We need the lid over the dust bin of a round robot vacuum; 200,000 a year. The user opens it daily, and people will lean on it.

Datum: the robot's vertical axis, and the flat deck under the lid as z = 0; x points forward. The outside continues the front plate's crown, from z 6 on the axis to z 4 at radius 164, where the plate also ends. The rim around it starts at radius 170.7.

The plate's rear edge runs along x = 48 and swings behind the turret at radius 50.5 about x = 54, with 5 mm corners. That is at z = 5; the edge leans 33 degrees, forward as it rises.

The lid turns 93 degrees about a pivot at x 56, z −1.6. Its two hinge arms, at y ±87, offer flat tabs at z −3.3 with holes for 2.2 mm screws at x 31 and 38. The arms lie in slots in the deck, 12.8 wide from x 26 forward, and can shift 0.4 sideways in them.

A magnet in the deck at x −152, in a hole 8.3 across, has its top at z −0.4. It pulls an 8 × 2 magnet in the lid, 0.2 away. The bin's top stands at z 1.5.

A large visible cover at this volume is an ABS injection moulding. The skin is 2.5 mm thick and follows the plate's crown, so the deck reads as one surface. The gate sits on the rear edge, down in the channel by the rim.

The front edge keeps 0.6 mm from the plate and has the same 33 degree lean, so that it swings clear as the lid opens.

A lip 1.4 mm thick, just inside the edge, runs round the rear and stands on the deck. A leaning hand thus loads the deck first; the bin lies 0.9 to 2 mm below the skin, and is touched only if the skin bends that far. That takes little. From the lip to the hinge screws the lid spans 192 mm, and from side to side 320. A flat ABS plate (2300 MPa) of that size, resting on all four sides, gives 0.17 × 10 × 192² / (2300 × 2.5³) = 1.7 mm under 10 N in its middle, which is all the room there. So a leaning hand does bear on the bin, and the bin's top must be made to carry it.

Four 5 mm bosses reach down to the hinge tabs. Their 1.75 mm pilot holes are 6.9 deep and stop 1.7 mm under the outer face, so no screw shows. At the rear an 11 mm boss holds the magnet in a pocket 1.5 deep; the magnet stands 0.5 mm proud, which sets the 0.2 mm gap. It thus dips 0.2 mm into the deck's hole, where 8.3 mm leaves only 0.15 mm to spare all round, while the hinges let the lid shift 0.4 mm: it can land on the hole's edge and hold the lid up. The lid can also sit turned. The pivots' play of 0.1 mm, 96 mm out, moves the magnet 0.1 × 208 / 96 = 0.2 mm, and the 0.15 mm round the hinge screws 0.15 × 187 / 87 = 0.3 mm. That makes 0.9 mm in all, so before the parts are made, the top 0.4 mm of the hole must be opened to 10.5 mm, which spares 1.25 mm. The deck's designer is asked for this; the deck's magnet lies below the wider part and keeps its seat. The model below is of the lid alone, and shows neither this wider hole nor the bin top that carries the load.

The model, in CadQuery:

```python
"""Lid. Here z is measured from the floor; the flat deck, the brief's z = 0, lies at z = 76."""

import math
import cadquery as cq


def polar(radius, angle):
    return radius * math.cos(math.radians(angle)), radius * math.sin(math.radians(angle))


def both(*points):
    """Each point and its mirror image on the other side of the robot."""
    return [(x, side * y) for x, y in points for side in SIDES]


SIDES = 1, -1
SKIN = 2.5
DRAFT = 0.6
SMALL_BOSS_D = 5
SMALL_PILOT_D = 1.75
RIM_Z = 80
CHANNEL_Z = 76
DECK_R, CROWN = 164, 2
SEAM_X, SEAM_R, SEAM_CORNER, SEAM_GAP = 48, 50.5, 5, 0.6
SEAM_LEAN = 33  # the lid's edge swings clear of the front plate
HINGE_Y = 87
HINGE_SCREWS_X = (31, 38)
HINGE_TAB_Z = 72.7
CATCH, CATCH_D, CATCH_T, CATCH_Z = (-152, 0), 8, 2, (73.6, 75.8)  # the lid's two magnets and their undersides
LIDAR = (54, 0)


def deck_z(x, y=0):
    return RIM_Z + CROWN * (1 - (x * x + y * y) / DECK_R**2)


def crown(above, below):
    """A layer of the crowned deck, between two depths under its top face."""
    profile = cq.Workplane("XZ")
    for depth in (above, below):
        start, middle, end = [(r, deck_z(r) - depth) for r in (0, DECK_R / 2, DECK_R)]
        profile = profile.moveTo(*start).threePointArc(middle, end)
    for r in (0, DECK_R):
        profile = profile.moveTo(r, deck_z(r) - above).lineTo(r, deck_z(r) - below)
    return profile.wire().revolve(360, (0, 0), (0, 1))


def ahead_of_seam(gap):
    """All that lies ahead of the cross seam, which swings round behind the turret."""
    edge, radius, corner = SEAM_X - gap, SEAM_R + gap, SEAM_CORNER - gap
    # the rounded corners touch the straight seam at corner_y and the turret's circle at (touch_x, touch_y)
    corner_x = edge - corner
    corner_y = math.sqrt((radius + corner) ** 2 - (LIDAR[0] - corner_x) ** 2)
    share = radius / (radius + corner)
    touch_x, touch_y = LIDAR[0] + (corner_x - LIDAR[0]) * share, corner_y * share

    way = cq.Vector(math.tan(math.radians(SEAM_LEAN)), 0, 1)
    origin = cq.Vector(0, 0, RIM_Z + CROWN / 2) - way * 8
    side = (
        cq.Workplane("XY", origin=origin.toTuple())
        .moveTo(2 * DECK_R, -2 * DECK_R)
        .lineTo(edge, -2 * DECK_R)
        .lineTo(edge, -corner_y)
        .tangentArcPoint((touch_x, -touch_y), relative=False)
        .threePointArc((LIDAR[0] - radius, 0), (touch_x, touch_y))
        .tangentArcPoint((edge, corner_y), relative=False)
        .lineTo(edge, 2 * DECK_R)
        .lineTo(2 * DECK_R, 2 * DECK_R)
        .close()
    )
    face = cq.Face.makeFromWires(side.val())
    return cq.Workplane(obj=cq.Solid.extrudeLinear(face, way * 12))


lid = crown(0, SKIN).cut(ahead_of_seam(SEAM_GAP))

# the lip that it shuts on
inner, outer = DECK_R - 3.6, DECK_R - 2.2
lip = (
    cq.Workplane("XY", origin=(0, 0, CHANNEL_Z))
    .moveTo(*polar(outer, 82))
    .threePointArc(polar(outer, 180), polar(outer, 278))
    .lineTo(*polar(inner, 278))
    .threePointArc(polar(inner, 180), polar(inner, 82))
    .close()
    .extrude(RIM_Z - 1 - CHANNEL_Z)
)
lid = lid.union(lip)

# screw bosses with a pilot hole from the tip
screws = both(*[(x, HINGE_Y) for x in HINGE_SCREWS_X])
tips = cq.Workplane("XY", origin=(0, 0, HINGE_TAB_Z)).pushPoints(screws)
lid = lid.union(tips.circle(SMALL_BOSS_D / 2).extrude(RIM_Z - HINGE_TAB_Z, taper=-DRAFT))
pilots = (
    cq.Workplane("XY", origin=(0, 0, HINGE_TAB_Z))
    .pushPoints(screws)
    .circle(SMALL_PILOT_D / 2)
    .extrude(6.9, taper=DRAFT)
)
lid = lid.cut(pilots)

# the magnet's seat
seat = cq.Plane(origin=(*CATCH, CHANNEL_Z + 0.3))
lid = lid.union(cq.Workplane(seat).circle((CATCH_D + 3) / 2).extrude(RIM_Z - 1 - seat.origin.z))
lid = lid.cut(cq.Workplane(seat).circle((CATCH_D + 0.15) / 2).extrude(CATCH_Z[1] + CATCH_T - seat.origin.z))

result = lid
```
